Three motor inverters on a 48 V truck share one negative conductor, bolted to their M8 posts, which stand in line at 0, 190 and 420 mm with their tops level. The battery's lead joins at 0 and the pump inverter, at 420, draws up to 365 A during a lift, the drive inverter, at 190, adds up to 205 A for 3 s, and charging sends 260 A in at 420 for some 40 minutes; a positive bar runs parallel, its near edge 37.5 from the line of posts. The enclosure is dry and ventilated, and 20 are needed a year.

The full pump current runs the whole 420 mm, so I size the bar for 365 A. A copper strip of 25 × 5 has 125 mm², which gives 2.9 A/mm², and 4.6 between 0 and 190 for the 3 s when the drive's current joins. Its resistance between the end posts is about 59 µΩ, so it loses 8 W during a lift and 4 W on charge. Beside a 9 mm hole 80 mm² remain, or 4.6 A/mm² at 365 A and up to 7.1 in those 3 s, over a very short length.

The 25 mm width leaves 25 mm of air to the positive bar. The bar runs 15 past the end posts, which makes it 450 long.

It is flat, because the posts are level, so laser cutting makes outline and holes in one step. The holes are 9 mm for M8 and take up small errors between the three units. Corners are rounded to 3.

CAD program (CadQuery, mm):

```python
"""Minus busbar. The truck's y and z are drawn as x and y: the posts at 0, 190 and 420 lie at x = 80, 270 and 500, all on y = 1000."""

import cadquery as cq

BUS_T = 5
BUS_W = 25
MINUS_Z = 1000
INVERTERS = {"Pump inverter": (500, 200, (790, 1060), 840, 55), "Traction inverter": (270, 180, (880, 1170), 1110, 50), "Steering inverter": (80, 120, (880, 1170), 1110, 36)}  # y, width, span, height and pitch of the phases
CLEAR = {3: 3.4, 4: 4.5, 5: 5.5, 6: 6.6, 8: 9, 10: 11, 12: 13.5, 16: 17.5, 20: 22, 24: 26}

BUS_Y = [v[0] for v in INVERTERS.values()]

result = (
    cq.Workplane("XY")
    .center((min(BUS_Y) + max(BUS_Y)) / 2, MINUS_Z)
    .rect(max(BUS_Y) - min(BUS_Y) + 2 * 15, BUS_W)
    .extrude(BUS_T)
    .edges("|Z")
    .fillet(3)
    .cut(
        cq.Workplane("XY")
        .pushPoints([(y, MINUS_Z) for y in BUS_Y])
        .circle(CLEAR[8] / 2)
        .extrude(BUS_T)
    )
)
```
